This part carries six swinging tube carriers on a bench centrifuge's spindle at 3,000 rpm. Datum: the spindle axis and the wide lower end of its cone.

- Spindle: cone 22 mm at the datum, 15° a side, narrowing to 13 mm; cross pin 6 × 26 mm, centred 3 mm up; nut seat 26 to 32 mm up.
- Carriers: every 60°, 37.7 mm wide, on 7.8 mm pins 84 mm out and 28 mm up. They lift out by hand but must not jump out.
- Level tube caps, 35 mm across, reach in to 45 mm from the axis at pin height.
- Load: 1,100 N outward on each of twelve pins, plus the part's own pull; stress at most a third of yield.
- Room: 230 mm across, 25 mm below the datum round a 22 mm shaft.
- Balance G6.3; hangs on an 8 mm peg.
- Stainless pins turn in it every run; it is washed and autoclaved.
- 1,500 a year.

Twelve pins pull well above the spindle's wide end, so the arms must resist bending while leaving room for the caps. Six arms run between the stations and fork into prongs, joined by 3 mm webs.

Investment casting in bronze CuAl10, grade CC333G, forms these thin webs and deep ribs in one piece. The bare metal suits stainless pins and washing. Under each arm a keel, 20 mm deep at the hub, runs out at 75 mm radius, where bending is smaller. With prongs 7.5 mm thick, estimated seat stress would be 84 MPa, just over the allowed 83. The prongs are therefore 8 mm thick, with the extra on the side away from the carriers; that lowers the stress to about 84 × 7.5 / 8 = 79 MPa.

Cheeks are milled 38 mm apart. The 8 mm seats lean 45° toward the hub, so weight and spin both hold the pins in, and a hooked tip stops them from rising. The drive slot is 7.5 mm deep, leaving 1.5 mm above the cross pin so that the cone seats first.

A 9 mm hole in one web takes the peg. Two blind holes under the opposite arm offset it. Cast faces only 0.1 mm off the bore would still shift about 200 g·mm, and G6.3 allows this 2,200 g part 44 g·mm at 3,000 rpm. Each rotor must therefore be balanced on a machine, with further blind holes under its heavy side.

CAD program (build123d, mm):

```python
"""Rotor."""

from math import cos, radians, sin, tan
from build123d import *

PLACES = 6
PITCH = 360 / PLACES
GAP = 38  # cheek to cheek
REACH = 99  # axis to the ends of the prongs
HEIGHT, PRONG, BEVEL = 34, 8, 4.5  # prongs this thick keep the seats under a third of yield
PIVOT_R, PIVOT_Z = 84, 28
SEAT_D = 8  # for the carriers' pins, 7.8 across
LEAN = 45  # the seats open toward the hub, so that weight and spin both draw the pins home
NOSE_R = 84.5  # blunt nose of the hook over each pin
ROOT_X, ROOT_HALF, SPREAD = 12, 3.3, 6.3  # the rib starts inside the hub, and widens by this angle
NECK_X, FLARE_R, FLARE = 50, 35, 54.5  # then it flares through this angle into the prongs
RIDGE_Z, RISE = 15, 10  # its top: height at the axis, and slope
TIP_X = 81.5  # where the tips rise from it
WEB, DISH_R, CROTCH_R = 3, 9, 5  # floor of the fork
DISH_DRAFT = 5  # its walls thicken under the seats
WEB_X, WEB_R = 89.5, 54  # hollow edge of that floor
HOLE_D, HOLE_Y = 9, 82.5
BALANCE_D, BALANCE_DEPTH = 6, 3.3  # a blind hole under each prong of the opposite arm offsets the web's hole
BOSS_D, BOSS_Z, BOSS_FILLET, EDGE_BREAK = 27.5, 28.5, 2, 0.5
HUB_FOOT_D, HUB_TOP_D, SHOULDER_Z = 37.5, 31.5, 19
ROOT_BLEND = 6  # between hub and rib; broad, to keep this bronze under a third of its yield
SKIRT_TOP, SKIRT_FOOT = (15, 10), (28.5, WEB)  # radius and height at each end of the skirt's slope
SKIRT_R, SKIRT_BLEND = 46, 4
SCALLOP_X, SCALLOP_R = 32, 19
BORE_D, BORE_CHAMFER = 13, 1
CONE_D, CONE_ANGLE = 22, 15  # self-releasing seat for the greased spindle, and its angle a side
RECESS_D, RECESS_FILLET = 38, 1.5  # bored in the heel, with its floor at z = 0; it clears the spindle's drive pin
SLOT_W, SLOT_L, SLOT_DEPTH = 6.5, 32, 7.5  # takes that pin, 6 x 26
LEAD_IN = 1  # at the mouths of cone and slot
HEEL, HEEL_FACE_D, KEEL_END = 20, 50, 75
KEEL_W, KEEL_DRAFT, KEEL_FILLET = 10, 10, 1.5
BAY_R = 19  # between two keels
DRAFT, STOCK, ROUND, BLEND = 2.5, 1, 1.5, 2.5
TOP = HEIGHT + STOCK
SLOPE = tan(radians(DRAFT))
CONE_SLOPE = tan(radians(CONE_ANGLE))
CONE_Z = (CONE_D - BORE_D) / 2 / CONE_SLOPE
MOUTH = [(CONE_D / 2 + LEAD_IN * (1 - CONE_SLOPE), 0), (CONE_D / 2 - LEAD_IN * CONE_SLOPE, LEAD_IN)]  # the cone's chamfer
UPRIGHT = (Align.CENTER, Align.CENTER, Align.MIN)


def beside(u, v):
    """The point of an arm that lies u along the station beside it, and v off that station's middle."""
    a = radians(PITCH / 2)
    return u * cos(a) + v * sin(a), u * sin(a) - v * cos(a)


def balance_holes():
    """Their places, under the two seats of the arm that points to -Y."""
    x, y = beside(PIVOT_R, GAP / 2 + BALANCE_D)
    return [(-y, -x), (y, -x)]


def dish():
    """The drafted hollow between the two prongs of an arm."""
    wall = GAP / 2 + PRONG
    x, y = beside(REACH + 3 * DISH_R, wall)
    with BuildPart() as hollow:
        with BuildSketch(Plane.XY.offset(WEB)):
            Polygon((wall / sin(radians(PITCH / 2)), 0), (x, -y), (x, y), align=None)
        extrude(amount=HEIGHT)
        draft(hollow.faces().filter_by(Axis.Z, reverse=True), Plane.XY.offset(HEIGHT), -DISH_DRAFT)
        fillet(hollow.edges().group_by(Axis.Z)[0].sort_by(Axis.X)[:2], DISH_R)
        fillet([e for e in hollow.edges() if abs(e.center().Y) < 1 and e.center().X < REACH], CROTCH_R)
    return hollow.part


def arm():
    """One forked arm as cast, with stock on its cheeks, ends and tips."""
    x, y = beside(REACH + STOCK + HEIGHT * SLOPE, GAP / 2 - STOCK - HEIGHT * SLOPE)
    with BuildPart() as fork:
        with BuildSketch():
            with BuildLine():
                rib = PolarLine((ROOT_X, -ROOT_HALF), NECK_X - ROOT_X, -SPREAD, length_mode=LengthMode.HORIZONTAL)
                flare = JernArc(rib @ 1, rib % 1, FLARE_R, -FLARE)
                Polyline(flare @ 1, (x, -y), (x + y * tan(radians(PITCH / 2)), 0), (ROOT_X, 0), rib @ 0)
            make_face()
            mirror(about=Plane.XZ)
        extrude(amount=TOP)
        draft(fork.faces().filter_by(Axis.Z, reverse=True), Plane.XY, DRAFT)
        # Fork web, with its hollow, rounded edge
        with Locations((WEB_X + WEB_R, 0)):
            Cylinder(WEB_R, TOP, align=UPRIGHT, mode=Mode.SUBTRACT)
        add(dish(), mode=Mode.SUBTRACT)
        fillet([e for e in fork.edges(Select.NEW) if e.center().Z < HEIGHT], ROUND)
        # Sloping top, rounded along both sides
        with BuildSketch(Plane.XZ):
            Polygon((0, RIDGE_Z), (TIP_X, RIDGE_Z + TIP_X * tan(radians(RISE))), (TIP_X, TOP), (0, TOP), align=None)
        extrude(amount=GAP, both=True, mode=Mode.SUBTRACT)
        ridge = fork.faces().filter_by(Plane.XY.rotated((0, -RISE, 0)))[0]
        fillet(ridge.edges().filter_by_position(Axis.X, ROOT_X + ROUND, TIP_X - ROUND), ROUND)
    return fork.part


def skirt():
    """The sloping web that ties the arms' roots, scalloped at each station."""
    with BuildPart() as web:
        with BuildSketch(Plane.XZ) as section:
            Polygon((0, 0), (SKIRT_R, 0), (SKIRT_R, WEB), SKIRT_FOOT, SKIRT_TOP, (0, SKIRT_TOP[1]), align=None)
            fillet(section.vertices().sort_by_distance(SKIRT_FOOT)[0], SKIRT_BLEND)
        revolve(axis=Axis.Z)
        with PolarLocations(SCALLOP_X + SCALLOP_R, PLACES):
            Cone(SCALLOP_R, SCALLOP_R + TOP * SLOPE, TOP, align=UPRIGHT, mode=Mode.SUBTRACT)
        fillet(web.edges(Select.NEW).group_by(Axis.Z)[-1], ROUND)
    return web.part


def keels():
    """The heel and its six keels: a drafted star, before the back is sloped."""
    with BuildPart() as star:
        with BuildSketch(Plane.XY.offset(-STOCK)) as plan:
            with PolarLocations(KEEL_END / 2, PLACES, PITCH / 2):
                Rectangle(KEEL_END, KEEL_W)
            fillet(plan.vertices().sort_by_distance((0, 0))[:PLACES], BAY_R)
        extrude(amount=-HEEL)
        draft(star.faces().filter_by(Axis.Z, reverse=True), Plane.XY.offset(-STOCK), -KEEL_DRAFT)
    return star.part


def back(stock=0):
    """All that lies behind the turned back, or behind its stock."""
    with BuildPart() as cut:
        with BuildSketch(Plane.XZ.shift_origin((0, 0, -stock))):
            Polygon((0, -HEEL), (0, -TOP), (2 * REACH, -TOP), (2 * REACH, 0), (KEEL_END, 0), (HEEL_FACE_D / 2, -HEEL), align=None)
        revolve(axis=Axis.Z)
    return cut.part


def spider():
    """Hub, six arms, skirt and keels, blended into one as cast, but with the hub still solid."""
    with BuildPart() as body:
        Cone(HUB_FOOT_D / 2, HUB_TOP_D / 2, BOSS_Z + STOCK, align=UPRIGHT)
        fork = arm()
        with PolarLocations(0, PLACES, PITCH / 2):
            add(fork)
        fillet(body.edges(Select.NEW).filter_by_position(Axis.Z, WEB / 4, TOP), ROOT_BLEND)
        add(skirt())
        fillet(body.edges(Select.NEW).filter_by_position(Axis.Z, WEB / 4, TOP), BLEND)
        extrude(body.faces().sort_by(Axis.Z)[0], amount=STOCK)
        add(keels())
        fillet(body.faces().filter_by(Plane.XY).sort_by(Axis.Z)[1].inner_wires()[0].edges(), KEEL_FILLET)
        add(back(STOCK), mode=Mode.SUBTRACT)
    return body.part


def station():
    """What is milled away at one station: tips, bevels, ends, cheeks and the two hooked seats."""
    with BuildPart() as cut:
        with BuildSketch(Plane.XZ):
            with Locations(Location((PIVOT_R, PIVOT_Z), LEAN)):
                Circle(SEAT_D / 2)
                Rectangle(SEAT_D, 2 * SEAT_D, align=(Align.CENTER, Align.MIN))
            Polygon((REACH, 0), (REACH + PRONG, 0), (REACH + PRONG, TOP), (PIVOT_R - SEAT_D, TOP), (PIVOT_R, PIVOT_Z),
                    (NOSE_R, PIVOT_Z), (NOSE_R, HEIGHT), (REACH - BEVEL, HEIGHT), (REACH, HEIGHT - BEVEL), align=None)
        extrude(amount=GAP / 2 + 1.5 * PRONG, both=True)
        with Locations((PIVOT_R, 0)):
            Box(GAP, GAP, TOP, align=UPRIGHT)
    return cut.part


with BuildPart() as rotor:
    add(spider())
    add(back(), mode=Mode.SUBTRACT)
    cut = station()
    with PolarLocations(0, PLACES):
        add(cut, mode=Mode.SUBTRACT)
    # Boss, on which the spindle's nut bears, and its shoulder
    with BuildSketch(Plane.XZ) as section:
        r, rim = BOSS_D / 2, HUB_TOP_D / 2 + ROOT_BLEND
        Polygon((r, SHOULDER_Z), (rim, SHOULDER_Z), (rim, TOP), (0, TOP), (0, BOSS_Z),
                (r - EDGE_BREAK, BOSS_Z), (r, BOSS_Z - EDGE_BREAK), align=None)
        fillet(section.vertices().group_by(Axis.Y)[0].sort_by(Axis.X)[0], BOSS_FILLET)
    revolve(axis=Axis.Z, mode=Mode.SUBTRACT)
    # Recess, spindle cone and bore
    with BuildSketch(Plane.XZ) as section:
        r, wall = BORE_D / 2, RECESS_D / 2
        Polygon((0, -HEEL), (wall + HEEL * SLOPE, -HEEL), (wall, 0), *MOUTH, (r, CONE_Z),
                (r, BOSS_Z - BORE_CHAMFER), (r + BORE_CHAMFER, BOSS_Z), (0, BOSS_Z), align=None)
        fillet(section.vertices().sort_by_distance((wall, 0))[0], RECESS_FILLET)
    revolve(axis=Axis.Z, mode=Mode.SUBTRACT)
    # Drive slot and its lead-in
    for grow, depth, taper in ((0, SLOT_DEPTH, 0), (2 * LEAD_IN, LEAD_IN, 45)):
        with BuildSketch():
            SlotOverall(SLOT_L + grow, SLOT_W + grow)
        extrude(amount=depth, taper=taper, mode=Mode.SUBTRACT)
    # Hole in one web, and the balancing holes opposite
    with Locations((0, HOLE_Y)):
        Cylinder(HOLE_D / 2, TOP, align=UPRIGHT, mode=Mode.SUBTRACT)
    with Locations(*balance_holes()):
        Cylinder(BALANCE_D / 2, BALANCE_DEPTH, align=UPRIGHT, mode=Mode.SUBTRACT)

result = rotor.part
```
